When the fan of our robot vacuum stops, dust must not fall back out of the way it came in. Design the valve for that.

The dust room's front wall has a window with round ends, 51 mm wide and 23 mm high, from 24 to 47 mm above the floor. Air and dirt enter through it whenever the fan runs. The wall's inner face is smooth and nearly upright, and is free to the sides. Above, the filter's underside comes down to 52.5 mm. The room is 38 mm deep behind the wall.

The valve must open by itself with little loss, let crumbs and hair pass without catching them, and close by itself. It gets dusty and is rinsed with the tank. The price allows no moving hardware. One per robot, 100,000 robots a year.

The cheapest valve is a piece of rubber that hangs over the window. It has no pin to gather hair, and its own weight closes it.

I cut it from 0.5 mm EPDM sheet with a rule die: a rectangle of 54 x 29 mm with rounded corners. It overlaps the window by 1.5 mm at the sides and below. It is glued to the inner face only above 48 mm, a strip 3.5 mm high that ends below the filter. Everything under that line is free to bend inward. The free part is 25.5 mm long, so it swings up within the room's 38 mm.

It weighs about 1 g. Even held level, its free part needs only some 8 Pa over the window's 10.6 cm² to carry its weight; bending it that far takes some 30 Pa more, for rubber with a modulus of 4 MPa. That makes about 40 Pa. Against a fan that makes kilopascals, that loss is small. Thicker sheet would shut more firmly but stand further into the dirt's path.

The model, in build123d:

```python
"""Inlet flap."""

import math
from build123d import *

DRAFT = 0.6
THIN = 1.6
SPOUT_HALF = 26
SPOUT_Z = (23.5, 40.5)
BOOT_RISE = 7
INLET = (2 * SPOUT_HALF - 1, SPOUT_Z[1] - SPOUT_Z[0] + BOOT_RISE - 1)
TANK_SIDE = [(92, 66), (94, 89), (103, 125)]
TANK_FRONT = TANK_SIDE[0][1]
TANK_Z = (12, 72.9)


def lean(height, draft=DRAFT):
    """What a wall of this height gains or loses by its draft."""
    return height * math.tan(math.radians(draft))


def outline(corners):
    """A sketch through corners (x, y) or (x, y, radius)."""
    if sum(a[0] * b[1] - a[1] * b[0] for a, b in zip(corners, [*corners[1:], corners[0]])) < 0:
        corners = corners[::-1]
    points, edges, ends = [Vector(c[0], c[1]) for c in corners], [], []
    for k, corner in enumerate(corners):
        here = points[k]
        back, on = (points[k - 1] - here).normalized(), (points[(k + 1) % len(points)] - here).normalized()
        r, half = corner[2] if len(corner) > 2 else 0, math.acos(max(back.dot(on), -1)) / 2
        ends.append((here + back * (r / math.tan(half)), here + (back + on).normalized() * (r / math.sin(half) - r), here + on * (r / math.tan(half))) if r else (here, None, here))
    for (a, middle, b), after in zip(ends, ends[1:] + ends[:1]):
        if middle:
            edges.append(Edge.make_three_point_arc(a, middle, b))
        edges.append(Edge.make_line(b, after[0]))
    return Face(Wire(edges))


def rect(x0, x1, y0, y1, r=0):
    return outline([(x0, y0, r), (x1, y0, r), (x1, y1, r), (x0, y1, r)])


def patch(at, width, height, r=0):
    return rect(at[0] - width / 2, at[0] + width / 2, at[1] - height / 2, at[1] + height / 2, r)


def pad(sketch, start, end, draft=DRAFT, on=Plane.XY, mode=Mode.ADD):
    """Extrudes from one height to another, narrowing by the draft as it goes."""
    plane, way = on.offset(start), on.z_dir * math.copysign(1, end - start)
    faces = [f.moved(plane.location) for f in (sketch if isinstance(sketch, list) else [sketch])]
    faces = [f if f.normal_at().dot(way) > 0 else -f for f in faces]
    return extrude(faces, abs(end - start), way, taper=draft, mode=mode)


def tank_face(ahead, z, x=0):
    """A plane that faces forward, and leans as the tank's front wall does."""
    return Plane(Location((x, TANK_FRONT + lean(TANK_Z[1] - z) - ahead, z), (90 + DRAFT, 0, 0)))


FLAP = (INLET[0] + 3, 29, 1.5)
FLAP_T = 0.5
FLAP_Z = 37
FLAP_ON = tank_face(-THIN - FLAP_T, FLAP_Z)

with BuildPart() as flap:  # the air lifts it; it keeps the dust in when the fan stops
    pad(patch((0, 0), *FLAP), 0, FLAP_T, 0, FLAP_ON)

result = flap.part
```
